A vertical ball screw lifts a robot's tool. This part holds the screw's upper bearings and stands out from an upright back plate. Datum: the screw's axis, z = 0 under the bearings, y toward the plate.
- Bearings: two of 8 x 22 x 7 mm, stacked, carrying thrust both ways; the screw's 12 mm shoulder meets the lower inner ring, and a nut the upper one at z 14
- Back plate: face at y 53; M4 screws come through it at x ±14, z 6, and two 4 mm pins stand 6 mm out of it at z 6: a round dowel at x -5.5 and a diamond pin at x 5.5
- The screw must stand parallel to a rail on the same plate
- Thrust: 185 N at most
- Room: x ±25, forward to y -25, down to z -4; a coupling begins at z 20.5
- Clean, dry housing; 300 a year

Position matters more than strength here, so the part is milled from 6061-T6. The bearing seat is bored first, and the dowel holes in the foot are then reamed true to it.

It is a block 42 mm wide and 15.4 mm high. At the foot the thrust gives 185 x 53 = 9.8 N m, and 9,800 / (42 x 15.4² / 6) = 5.9 MPa. As a plain cantilever it bends about 0.01 mm.

The seat is bored from above, 13.4 mm deep and 0.015 mm under the rings' 22 mm. A 2 mm lip with a 19 mm opening carries the lower outer ring and clears the screw's shoulder. Two M4 threads beside the seat take screws whose washers lap over the upper ring, to hold thrust upward. Rings for stacked bearings are made up to 0.25 mm under their 7 mm width, though, so over a seat 14 mm deep the washers could stand 0.5 mm clear of the pair, and only the press fit would hold it. The top face therefore lies at z 13.4: the upper ring stands 0.1 to 0.6 mm proud of it, and the washers clamp the ring, tilted by about 4 degrees at most.

The foot has two M4 threads, 12 mm deep, with the dowel holes between them.

CAD program (build123d, mm):

```python
"""Screw bracket. The brief's datum, on the screw's axis under the bearings, lies at (0, 54, 792) here."""

import math
from build123d import *

CUT = Mode.SUBTRACT
PITCH = {2.5: 0.45, 3: 0.5, 4: 0.7, 5: 0.8, 6: 1, 8: 1.25}
LEAD_IN = 0.4
SNUG = 0.015


def grid(dx, dy, nx=2, ny=2, at=(0, 0)):
    return [(at[0] + (i - (nx - 1) / 2) * dx, at[1] + (j - (ny - 1) / 2) * dy) for i in range(nx) for j in range(ny)]


def polar(r, angles, at=(0, 0)):
    return [(at[0] + r * math.cos(math.radians(a)), at[1] + r * math.sin(math.radians(a))) for a in angles]


BACK_Y = (107, 117)
SCREW_AT = (0, 54)
BEARINGS = {"684": (4, 9, 4), "685": (5, 11, 5), "688": (8, 16, 5), "708": (8, 22, 7), "6901": (12, 24, 6), "6806": (30, 42, 7)}
SCREW_BEARINGS = (792, 799)
SCREW_KEEPERS = polar(14.5, (0, 180), SCREW_AT)
BRACKET_Z, BRACKET_FOOT_Z = (790, 805.4), 798  # the top lies 0.6 under two nominal rings, so that the washers clamp narrow ones too; the height of the holes in the foot
ACROSS = {"x": Plane.YZ, "y": Plane.XZ, "z": Plane.XY}


def way(face):
    """The unit vector of "+x", "-y" and so on."""
    return Vector(*[(a == face[1]) * (1 if face[0] == "+" else -1) for a in "xyz"])


def outline(*corners):
    """A polygon; a third number rounds that corner."""
    with BuildSketch() as sketch:
        Polygon(*[c[:2] for c in corners], align=None)
        for c in corners:
            if len(c) > 2 and c[2]:
                fillet(sketch.vertices().sort_by_distance((c[0], c[1], 0))[0], c[2])
    return sketch.sketch


def discs(d, *centres):
    with BuildSketch() as sketch:
        with Locations(*(centres or [(0, 0)])):
            Circle(d / 2)
    return sketch.sketch


def pad(axis, span, sketch, mode=Mode.ADD, frame=Location()):
    """Extrudes a sketch, drawn in the two other coordinates, over a span of the axis."""
    plane = ACROSS[axis].offset(-span[0] if axis == "y" else span[0])
    along = (frame * Pos(way("+" + axis))).position - frame.position
    extrude(frame * (plane * sketch), amount=span[1] - span[0], dir=along, mode=mode)


def spin(*profile, mode=Mode.ADD):
    """Revolves (diameter, z) corners about z."""
    revolve(Plane.XZ * outline(*[(d / 2, z) for d, z in profile]), Axis.Z, mode=mode)


def on(face, level, points, frame=Location()):
    """Seats on a face such as "+z": their z axes look out of the metal."""
    k = "xyz".index(face[1])
    return [frame * Plane((*p[:k], level, *p[k:]), x_dir=way("+y" if k == 0 else "+x"), z_dir=way(face)).location for p in points]


def hole(seats, d, depth, kind="drill", blind=False, counterbore=None, countersink=0):
    """Drilled, tapped, reamed or bored holes. Blind tapped and reamed holes end in the drill's point."""
    mouth = [(d, 0)]
    if counterbore:
        mouth = [(counterbore[0], 0), (counterbore[0], -counterbore[1]), (d, -counterbore[1])]
    elif countersink or kind in ("ream", "bore"):
        wide = countersink or d + 2 * LEAD_IN
        mouth = [(wide, 0), (d, (d - wide) / 2)]
    floor = [(d, -depth), (0, -depth)]
    if blind and kind != "bore":
        core, more = (d - PITCH[d], 2 * PITCH[d]) if kind == "tap" else (round(d - 0.2, 1), 0.6) if kind == "ream" else (d, 0)
        floor = [(d, -depth), *([(core, -depth), (core, -depth - more)] if more else []), (0, -depth - more - 0.18 * core)]
    with BuildPart() as tool:
        spin((0, 0), *mouth, *floor)
    with Locations(*seats):
        add(tool.part, mode=CUT)


def tap(seats, m, depth, blind=True):
    hole(seats, m, depth, "tap", blind)


BRACKET_SCREWS = grid(28, 0, 2, 1, (0, BRACKET_FOOT_Z))
BRACKET_DOWELS = grid(11, 0, 2, 1, (0, BRACKET_FOOT_Z))  # dowels keep the screw in line with the rail


def mirrored(half):
    return [*half, *[(-p[0], *p[1:]) for p in half[::-1]]]


with BuildPart() as bracket:
    pad("z", BRACKET_Z, outline(*mirrored([(21, SCREW_AT[1] - 18, 8), (21, BACK_Y[0])])))
    hole(on("+z", BRACKET_Z[1], [SCREW_AT]), BEARINGS["708"][1] - SNUG, BRACKET_Z[1] - SCREW_BEARINGS[0], "bore", blind=True)
    pad("z", BRACKET_Z, discs(19, SCREW_AT), CUT)
    tap(on("+z", BRACKET_Z[1], SCREW_KEEPERS), 4, 9)
    tap(on("+y", BACK_Y[0], BRACKET_SCREWS), 4, 12)
    hole(on("+y", BACK_Y[0], BRACKET_DOWELS), 4, 7, "ream", blind=True)

result = bracket.part
```
